A lidar at each front corner of a sweeper robot sits on a bracket under a protective cap. This part holds the cap up from behind.

Datum: the lidar's axis and the bracket's top face.

- The lidar is 112 mm across. Its window ends at 59 mm, where the cap's underside must lie.
- Two M5 screws run from the bracket up into the cap, 69 mm behind the axis and 40 mm apart.
- The bracket's arm is 64 mm wide.
- At most 65° of the view to the rear may be hidden.
- A 6 mm lead leaves the lidar straight to the rear, 9 mm up.
- Someone may lean on the cap with 200 N, over the axis.

It stands in the weather. 300 a year.

The part is a spacer with a passage for a lead, so I saw it from 6061 flat bar, 22.2 × 63.5 mm. Bought bar already has four finished faces, and only the 59 mm length and the holes are left to make.

The bar nearly fills the arm's width, which gives the cap a broad seat. Centred on the screws, it stands 1.9 mm behind the lidar and hides about 57° of the view. A lean of 200 N, 69 mm away, makes 13,800 N mm. That is under 4 MPa at the lead's hole, so stiffness and seat decide its size, not strength.

Two 5.5 mm holes run lengthwise for the screws. The lead's hole is 16 mm, centred 11 mm up, which leaves room around the lead. It keeps 9 mm of metal to each screw hole and 3 mm below.

The model, in CadQuery:

```python
"""Lidar post."""

import cadquery as cq

CLEAR = {3: 3.4, 4: 4.5, 5: 5.5, 6: 6.6, 8: 9, 10: 11, 12: 13.5}  # clearance holes; a hole of the screw's own size is tapped
LIDAR_BASE = 12
LIDAR_WINDOW = 47
LIDAR_POST = (22.225, 63.5)
LEAD_Z = 11
SIDES = (-1, 1)


def both(*values):
    return [s * v for v in values for s in SIDES]


CAP_SCREWS = [(0, y) for y in both(20)]
LIDAR_POST_H = LIDAR_BASE + LIDAR_WINDOW


def make_lidar_post():
    """Stands behind the lidar and passes its lead. The origin is on the bracket's top face, midway between the screws, 69 mm behind the lidar's axis; x runs to the rear."""
    screw_holes = cq.Workplane("XY").pushPoints(CAP_SCREWS).circle(CLEAR[5] / 2).extrude(LIDAR_POST_H)
    lead_hole = cq.Workplane("YZ").center(0, LEAD_Z).circle(16 / 2).extrude(LIDAR_POST[0], both=True)
    return (
        cq.Workplane("XY")
        .box(*LIDAR_POST, LIDAR_POST_H, centered=(True, True, False))
        .cut(screw_holes)
        .cut(lead_hole)
    )


result = make_lidar_post()
```
